Body of a three-jaw air gripper, 600 a year. Heights count from the mounting face, angles from jaw 1.
- Pistons: three, 17.9 mm, radial at height 14, with O-rings; home at radius 8, stroke 4.3; shared air, 7 bar.
- Jaws: 12.8 wide, pivots at radius 25.75, height 37.8; inner arms land at height 31.5.
- Pivot pins: 25.2 long, shank 4.04, barbed head 6 by 5. Worst load 770 N each.
- Centre slider: 25.9 diameter, down to height 28.9.
- Springs: three, 10 diameter, radius 7.25, standing at height 24.5.
- Machine: M5 screws at 60, 180 and 300 degrees and 4 mm dowels at 30 and 210, all on radius 28.
- 4 mm switches on radius 28, at 0 and 120 degrees.
- M5 hose port; M4-plugged rear port, sealed to an adapter plate by a 4 × 1.5 mm O-ring.
- Labels: two, 9 × 3.2 mm and 0.5 thick, upright at 155 and 275 degrees, height 9.7.
- Pusher: 7 mm posts with M3 keepers on radius 17.5, between jaws.
- Diameter 64, height up to 48, under 110 g. Indoor air.

The mass limit rules out aluminium, so the body is PA6-GF30. It is machined from rod: sections this thick would sink in a mould and spoil the bores, and 600 a year don't repay a large tool.

- The cylinders are bored to 18 mm and step down to 16 mm at radius 8, which makes the pistons' home stop. Their mouths are 18.5 mm, so the O-rings pass the slot edges untouched.
- The 13 mm slots leave cheeks of 6.1 mm. Half of 770 N on 4.9 × 4.04 mm of the small-end cheek is 19 MPa.
- One cheek steps from 6 to 5.9 mm for the barbs, deep enough in that the thin mouth only guides. The other is 4.0 mm and grips the shank.
- The spring pockets stop 1.5 mm above the cylinders, where 7 bar gives about 6 MPa.
- Scallops between the lugs save mass and give access to the screw heads, which sit on a 13 mm thick floor.

The part in FreeCAD (millimetres):

```python
"""Housing. Machined from solid rod: it is the cylinder block, the jaws' bearing forks and the mounting flange in one."""

import FreeCAD as App
import Part
from FreeCAD import Vector
from math import cos, radians, sin, sqrt, tan

BODY_R, BODY_H = 32, 44
JAW_COUNT, SECTOR = 3, 60
JAW_ANGLES = tuple(2 * SECTOR * k for k in range(JAW_COUNT))
RIB_ANGLES = tuple(angle + SECTOR for angle in JAW_ANGLES)
LUG_W, SLOT_W = 25.2, 13
SCALLOP_Z, SCALLOP_R = 24, 5.5
RIB_R, RIB_FLANK = 5.4, 30
GUIDE_D, RIM_CHAMFER, EDGE_BREAK = 26, 0.5, 0.2
LEAD_IN = 0.3
FLOOR_Z, GUIDE_FLOOR_Z = 31.5, 28.5  # floors of the slots and of the guide bore
SLOT_BACK_R, SLOT_CORNER_R = 21, 3
POST_R, POST_D = 17.5, 7.2
POST_DEPTH = 17
KEEPER_Z, KEEPER_THREAD = 33, 3
MOUNT_R, MOUNT_D = 28, 5.5
HEAD_POCKET_W, HEAD_POCKET_Z = 10, 13
DOWEL_ANGLES = (30, 210)
DOWEL_HOLE_D, DOWEL_HOLE_DEPTH = 3.96, 14
SENSOR_ANGLES = JAW_ANGLES[:2]
SENSOR_D = 4.1
CLAMP_Z, CLAMP_POCKET_W, CLAMP_FACE, CLAMP_THREAD = 3.3, 5, 7, 3
CLAMP_SCREW_Z = 2.7  # behind the middle of its pocket, to leave a wall toward the cylinder's mouth
PISTON_Z, MOUTH_D = 14, 18.5
BORE_D, RAMP_ANGLE = 18, 30
CHAMBER_D, SHOULDER_R = 16, 8
PORT_X, PORT_FACE_Y, PORT_SPOT_D, PORT_SINK_D = 5.5, 29.4, 9.6, 6
PORT_THREAD, PORT_THREAD_L, PORT_DRILL_D, PORT_DEPTH, PASSAGE_D = 5, 6, 4.2, 8, 1.6
PLUG_THREAD = 4
PORT_RING_SEAT_D, PORT_RING_SEAT_DEPTH = 6.8, 1.2  # grips the O-ring's rim; an adapter plate squeezes it by 20 %
LABEL_ANGLES = (155, 275)
LABEL_Z, LABEL_SEAT_L, LABEL_SEAT_W = 9.7, 9.2, 3.4
LABEL_SEAT_DEPTH = 0.6
PIVOT_R, PIVOT_Z, PIVOT_D = 25.75, 37.8, 4
HUB_BORE_D = 4.1  # as in the jaw's hub; here it lets the pin's shank pass the head-side cheek with 0.06 of play
PIN_HEAD_D = 6
PIN_HEAD_L = 5
PIN_LAND_L = 1.4
BARB_PRESS = 0.1
SPRING_R = 7.25
SPRING_POCKET_D = 10.5
SPRING_FLOOR_Z = 24.5
LUG_CORNER_R = sqrt(BODY_R**2 - (LUG_W / 2) ** 2)
CHORD_R = LUG_CORNER_R * cos(radians(SECTOR)) + LUG_W / 2 * sin(radians(SECTOR))
CHORD_HALF = sqrt(BODY_R**2 - CHORD_R**2)
RAMP_L = (MOUTH_D - BORE_D) / 2 / tan(radians(RAMP_ANGLE))
BARB_SEAT_D = PIN_HEAD_D - BARB_PRESS
ORIGIN, MAIN_AXIS = Vector(0, 0, 0), Vector(0, 0, 1)


def turned(angle, position, rotation):
    """A placement turned about the main axis."""
    return App.Placement(ORIGIN, App.Rotation(MAIN_AXIS, angle)) * App.Placement(position, rotation)


def upward(angle, r, z):
    """The plane that faces the front at radius r; its X runs along a radius."""
    return turned(angle, Vector(r, 0, z), App.Rotation())


def outward(angle, r, z):
    """The plane that faces outward at radius r; its Y runs along the main axis."""
    return turned(angle, Vector(r, 0, z), App.Rotation(Vector(1, 1, 1), 120))


def sideways(angle, r, y, z):
    """The plane at y beside a jaw's middle, facing away from it; its X runs along a radius."""
    return turned(angle, Vector(r, y, z), App.Rotation(Vector(1, 0, 0), -90 if y > 0 else 90))


def on_rear(angle, r=MOUNT_R):
    """The plane of the mounting face, at an angle on its hole circle."""
    return turned(angle, Vector(r, 0, 0), App.Rotation(Vector(1, 1, 0), 180))


def point_length(d):
    """Length of a 118 degree drill point."""
    return d / 2 / tan(radians(59))


def drill(part, plane, d, depth, mouth=0.0, pointed=False):
    """Cuts a hole behind the plane into the part, with a 45 degree lead-in and the drill's point."""
    tip = depth + point_length(d) * pointed
    rim = [(d / 2, -mouth), (d / 2 + mouth, 0)] if mouth else [(d / 2, 0)]
    points = [(0, 0), (0, -tip), (d / 2, -depth), *rim, (0, 0)]
    section = Part.Face(Part.makePolygon([Vector(x, 0, z) for x, z in points]))
    hole = section.revolve(ORIGIN, MAIN_AXIS, 360)
    return part.cut(hole.transformed(plane.toMatrix()))


def slot_prism(spacing, width, height):
    """A slot along X, centred on the origin, that rises from the XY plane."""
    x, r = spacing / 2, width / 2
    outline = Part.Wire([
        Part.LineSegment(Vector(-x, -r, 0), Vector(x, -r, 0)).toShape(),
        Part.Arc(Vector(x, -r, 0), Vector(x + r, 0, 0), Vector(x, r, 0)).toShape(),
        Part.LineSegment(Vector(x, r, 0), Vector(-x, r, 0)).toShape(),
        Part.Arc(Vector(-x, r, 0), Vector(-x - r, 0, 0), Vector(-x, -r, 0)).toShape(),
    ])
    return Part.Face(outline).extrude(Vector(0, 0, height))


def scallop():
    """What is cut away between two lugs, with the rib on +X."""
    flank = radians(RIB_FLANK)
    slope = tan(flank)
    # Apex of the rib and the valley beside it before rounding
    apex = POST_R + RIB_R / cos(flank)
    y = (apex - CHORD_R + CHORD_HALF * slope) / (2 * slope)
    x = apex - y * slope
    far_x, far_y = BODY_R + 1, y + (BODY_R + 1 - x) / slope

    rib_x, rib_y = POST_R + RIB_R * cos(flank), RIB_R * sin(flank)
    centre_x = x + SCALLOP_R / cos(flank)
    valley_x, valley_dy = centre_x - SCALLOP_R * cos(flank), SCALLOP_R * sin(flank)

    def valley(side):
        """Ends and middle of a rounded valley, from the rib to the lug."""
        return [
            Vector(valley_x, side * (y - valley_dy), SCALLOP_Z),
            Vector(centre_x - SCALLOP_R, side * y, SCALLOP_Z),
            Vector(valley_x, side * (y + valley_dy), SCALLOP_Z),
        ]

    left, right = valley(1), valley(-1)
    rib = [Vector(rib_x, -rib_y, SCALLOP_Z), Vector(POST_R + RIB_R, 0, SCALLOP_Z), Vector(rib_x, rib_y, SCALLOP_Z)]
    outside = Part.makePolygon([left[2], Vector(far_x, far_y, SCALLOP_Z), Vector(far_x, -far_y, SCALLOP_Z), right[2]])
    outline = Part.Wire([
        Part.Arc(*rib).toShape(),
        Part.LineSegment(rib[2], left[0]).toShape(),
        Part.Arc(*left).toShape(),
        *outside.Edges,
        Part.Arc(*reversed(right)).toShape(),
        Part.LineSegment(right[0], rib[0]).toShape(),
    ])
    return Part.Face(outline).extrude(Vector(0, 0, BODY_H))


front, rear = upward(0, 0, BODY_H), on_rear(0, 0)
housing = Part.makeCylinder(BODY_R, BODY_H).rotated(ORIGIN, MAIN_AXIS, RIB_ANGLES[1])
housing = housing.makeChamfer(RIM_CHAMFER, [e for e in housing.Edges if e.CenterOfMass.z > BODY_H - 0.01])

# Three cylinders that meet in one air chamber; the shoulders are the open stop
for angle in JAW_ANGLES:
    housing = drill(housing, outward(angle, BODY_R + 1, PISTON_Z), MOUTH_D, BODY_R + 1 - SLOT_BACK_R)
housing = housing.makeChamfer(EDGE_BREAK, [e for e in housing.Edges if isinstance(e.Curve, Part.BSplineCurve)])
for angle in JAW_ANGLES:
    ramp = Part.makeCone(BORE_D / 2, MOUTH_D / 2, RAMP_L, Vector(0, 0, -RAMP_L))
    housing = housing.cut(ramp.transformed(outward(angle, SLOT_BACK_R, PISTON_Z).toMatrix()))
    housing = drill(housing, outward(angle, SLOT_BACK_R, PISTON_Z), BORE_D, SLOT_BACK_R - SHOULDER_R)
    housing = drill(housing, outward(angle, SHOULDER_R, PISTON_Z), CHAMBER_D, SHOULDER_R)

# Scallops between the lugs, their slopes, and the pockets for the screw heads
for angle in RIB_ANGLES:
    housing = housing.cut(scallop().rotated(ORIGIN, MAIN_AXIS, angle))
for angle in RIB_ANGLES:
    run = BODY_R + 1 - CHORD_R
    half = CHORD_HALF + 1
    section = Part.makePolygon([
        Vector(CHORD_R, -half, SCALLOP_Z),
        Vector(CHORD_R + run, -half, SCALLOP_Z - run),
        Vector(CHORD_R + run, -half, SCALLOP_Z),
        Vector(CHORD_R, -half, SCALLOP_Z),
    ])
    wedge = Part.Face(section).extrude(Vector(0, 2 * half, 0))
    housing = housing.cut(wedge.rotated(ORIGIN, MAIN_AXIS, angle))
for angle in RIB_ANGLES:
    pocket = slot_prism(HEAD_POCKET_W, HEAD_POCKET_W, BODY_H)
    housing = housing.cut(pocket.transformed(upward(angle, MOUNT_R + HEAD_POCKET_W / 2, HEAD_POCKET_Z).toMatrix()))

# Guide bore of the synchroniser, spring pockets and jaw slots
housing = drill(housing, front, GUIDE_D, BODY_H - GUIDE_FLOOR_Z, LEAD_IN)
for angle in JAW_ANGLES:
    housing = drill(housing, upward(angle, SPRING_R, GUIDE_FLOOR_Z), SPRING_POCKET_D, GUIDE_FLOOR_Z - SPRING_FLOOR_Z, LEAD_IN)
for angle in JAW_ANGLES:
    y = -SLOT_W / 2
    corner_x, corner_z = SLOT_BACK_R - SLOT_CORNER_R, FLOOR_Z - SLOT_CORNER_R
    corner_mid = SLOT_CORNER_R * cos(radians(45))
    sides = Part.makePolygon([
        Vector(SLOT_BACK_R, y, corner_z),
        Vector(SLOT_BACK_R, y, PISTON_Z),
        Vector(BODY_R + 1, y, PISTON_Z),
        Vector(BODY_R + 1, y, BODY_H),
        Vector(0, y, BODY_H),
        Vector(0, y, FLOOR_Z),
        Vector(corner_x, y, FLOOR_Z),
    ])
    corner = Part.Arc(
        Vector(corner_x, y, FLOOR_Z),
        Vector(corner_x + corner_mid, y, corner_z + corner_mid),
        Vector(SLOT_BACK_R, y, corner_z),
    ).toShape()
    slot = Part.Face(Part.Wire(sides.Edges + [corner])).extrude(Vector(0, SLOT_W, 0))
    housing = housing.cut(slot.rotated(ORIGIN, MAIN_AXIS, angle))

    top, bottom = SLOT_W / 2 + EDGE_BREAK, SLOT_W / 2 - EDGE_BREAK
    section = Part.makePolygon([
        Vector(0, -top, BODY_H),
        Vector(0, -bottom, BODY_H - 2 * EDGE_BREAK),
        Vector(0, bottom, BODY_H - 2 * EDGE_BREAK),
        Vector(0, top, BODY_H),
        Vector(0, -top, BODY_H),
    ])
    edge_break = Part.Face(section).extrude(Vector(BODY_R, 0, 0))
    housing = housing.cut(edge_break.rotated(ORIGIN, MAIN_AXIS, angle))

# Pivot holes: one cheek grips the pin's head and lets its shank pass, the other grips its small end
for angle in JAW_ANGLES:
    cheek = sideways(angle, PIVOT_R, LUG_W / 2, PIVOT_Z)
    housing = drill(housing, cheek, PIN_HEAD_D, PIN_LAND_L, LEAD_IN / 2)
    housing = drill(housing, cheek, BARB_SEAT_D, PIN_HEAD_L)
    housing = drill(housing, cheek, HUB_BORE_D, LUG_W / 2)
    housing = drill(housing, cheek, PIVOT_D, LUG_W)

# Post bores in the ribs, each with a cross thread
for angle in RIB_ANGLES:
    housing = drill(housing, upward(angle, POST_R, BODY_H), POST_D, POST_DEPTH, EDGE_BREAK, pointed=True)
    housing = drill(housing, outward(angle, POST_R + RIB_R + 1, KEEPER_Z), KEEPER_THREAD, RIB_R + 1)

# Mounting face
for angle in RIB_ANGLES:
    housing = drill(housing, on_rear(angle), MOUNT_D, HEAD_POCKET_Z, LEAD_IN)
for angle in DOWEL_ANGLES:
    housing = drill(housing, on_rear(angle), DOWEL_HOLE_D, DOWEL_HOLE_DEPTH, LEAD_IN, pointed=True)

# Sensor bores, each with its clamp thread at the foot of a pocket
for angle in SENSOR_ANGLES:
    housing = drill(housing, on_rear(angle), SENSOR_D, PISTON_Z, LEAD_IN)
    pocket = slot_prism(CLAMP_POCKET_W, CLAMP_POCKET_W, BODY_R)
    housing = housing.cut(pocket.transformed(sideways(angle, MOUNT_R + CLAMP_POCKET_W / 2, -CLAMP_FACE, CLAMP_Z).toMatrix()))
    housing = drill(housing, sideways(angle, MOUNT_R, -CLAMP_FACE, CLAMP_SCREW_Z), CLAMP_THREAD, CLAMP_FACE)

# Hose port with its passage, and the hose-free port with its O-ring seat
port = sideways(0, PORT_X, PORT_FACE_Y, PISTON_Z)
spot = Part.makeCylinder(PORT_SPOT_D / 2, BODY_R - PORT_FACE_Y)
housing = housing.cut(spot.transformed(port.toMatrix()))
housing = drill(housing, port, PORT_THREAD, PORT_THREAD_L, (PORT_SINK_D - PORT_THREAD) / 2)
housing = drill(housing, port, PORT_DRILL_D, PORT_DEPTH, pointed=True)
housing = drill(housing, port, PASSAGE_D, PORT_FACE_Y - PORT_X)
housing = drill(housing, rear, PORT_RING_SEAT_D, PORT_RING_SEAT_DEPTH)
housing = drill(housing, rear, PLUG_THREAD, PISTON_Z)

# Label seats
for angle in LABEL_ANGLES:
    seat = slot_prism(LABEL_SEAT_L - LABEL_SEAT_W, LABEL_SEAT_W, BODY_R).rotated(ORIGIN, MAIN_AXIS, 90)
    housing = housing.cut(seat.transformed(outward(angle, BODY_R - LABEL_SEAT_DEPTH, LABEL_Z).toMatrix()))

result = housing
Part.show(result)
```
